- Holds an 18 kg ring transformer on its wall seat. An M8 bolt on the ring's axis pulls the part against the ring's front with 1 kN.
- Datum: the ring's front face, z = 0, forward positive. The face is flat from 108 to 188 mm across. Inside that it rounds off at radius 17 into a 74 mm bore.
- A rubber pad 1.5 mm thick, cut to suit the part, lies between part and ring.
- The bolt's head is 5.3 mm high and sits on a 16 x 1.6 mm washer. The plastic hub that anchors the bolt ends at z = -58.
- An earthed steel cover lies at z = 7.7. The bolt runs through the core's window and would be a shorted turn if both its ends were earthed. Its rear end is insulated; the bolt and this part must clear the cover too.
- Indoors, in air of about 50 °C.
- 3,000 a year.

The pull must spread from a 16 mm washer to a ring face that only begins at 108 mm, and the bolt head must stay off the cover. With a flat 1.5 mm plate, pad, plate, washer and head would stack to 1.5 + 1.5 + 1.6 + 5.3 = 9.9 mm, and only 7.7 mm is free. So the middle is sunk 12 mm. The head then ends 2.1 mm behind the ring's face, and the rim, now the foremost metal, stays 4.7 mm from the cover.

The rim is 145 mm across. It bears on the flat from 108 mm outward, about 7,350 mm², so 1 kN presses the windings with only 0.14 MPa. A cone from a 24 mm floor to a 100 mm mouth joins the two and clears the ring's rounded edge.

DC01 sheet, 1.5 mm, takes this shallow form cold. A laser-cut round is dished and pierced 9 mm for the bolt in one stroke, then zinc-plated against rust. The bends have 6 mm inside radii.

The model, in FreeCAD:

```python
"""Clamp dish. An M8 bolt draws it down on the toroid with 1 kN. The bolt is anchored in the seat's hub, clear of the chassis, and so closes no turn.

z = 0 is the back of the rim, which lies on the pad, 1.5 in front of the ring's face; +z points forward."""

import math

import FreeCAD as App
import Part
from FreeCAD import Vector

DISH_D = 145
DISH_T = 1.5
DISH_MOUTH = 100
DISH_FLOOR = 24
DISH_DEEP = 12
CLEAR = {3: 3.4, 4: 4.5, 5: 5.5, 8: 9}


def outline(corners):
    """A face in the XZ plane through corners (x, z) or (x, z, radius)."""
    points = [Vector(c[0], 0, c[1]) for c in corners]
    ends, arcs = [], []
    for i, c in enumerate(corners):
        p = points[i]
        if len(c) > 2 and c[2]:
            r = c[2]
            a = (points[i - 1] - p).normalize()
            b = (points[(i + 1) % len(points)] - p).normalize()
            half = a.getAngle(b) / 2
            start = p + a * (r / math.tan(half))
            end = p + b * (r / math.tan(half))
            middle = p + (a + b).normalize() * (r / math.sin(half) - r)
            ends.append((start, end))
            arcs.append(Part.Arc(start, middle, end).toShape())
        else:
            ends.append((p, p))
            arcs.append(None)
    edges = []
    for i, arc in enumerate(arcs):
        edges.append(Part.LineSegment(ends[i - 1][1], ends[i][0]).toShape())
        if arc:
            edges.append(arc)
    return Part.Face(Part.Wire(edges))


def sheet_section(line, t):
    """Bent sheet: one face runs through the points of line, the metal lies on its left; a third number is the inside radius, else t."""
    ways = [Vector(b[0] - a[0], b[1] - a[1], 0).normalize() for a, b in zip(line, line[1:])]
    near, far = [], []
    for point, a, b in zip(line, ways[:1] + ways, ways + ways[-1:]):
        shift = Vector(-a.y - b.y, a.x + b.x, 0) * (t / (1 + a.dot(b)))
        turn, r = a.cross(b).z, point[2] if len(point) > 2 else t
        radii = (0, 0) if abs(turn) < 1e-6 else (r + t, r) if turn > 0 else (r, r + t)
        near.append((point[0], point[1], radii[0]))
        far.append((point[0] + shift.x, point[1] + shift.y, radii[1]))
    return outline(near + far[::-1])


def dish_section(inside, outside):
    return sheet_section([(inside, -DISH_DEEP), (DISH_FLOOR / 2, -DISH_DEEP, 4 * DISH_T), (DISH_MOUTH / 2, 0, 4 * DISH_T), (outside, 0)], DISH_T)


dish = dish_section(CLEAR[8] / 2, DISH_D / 2).revolve(Vector(0, 0, 0), Vector(0, 0, 1), 360)

result = dish
Part.show(result)
```
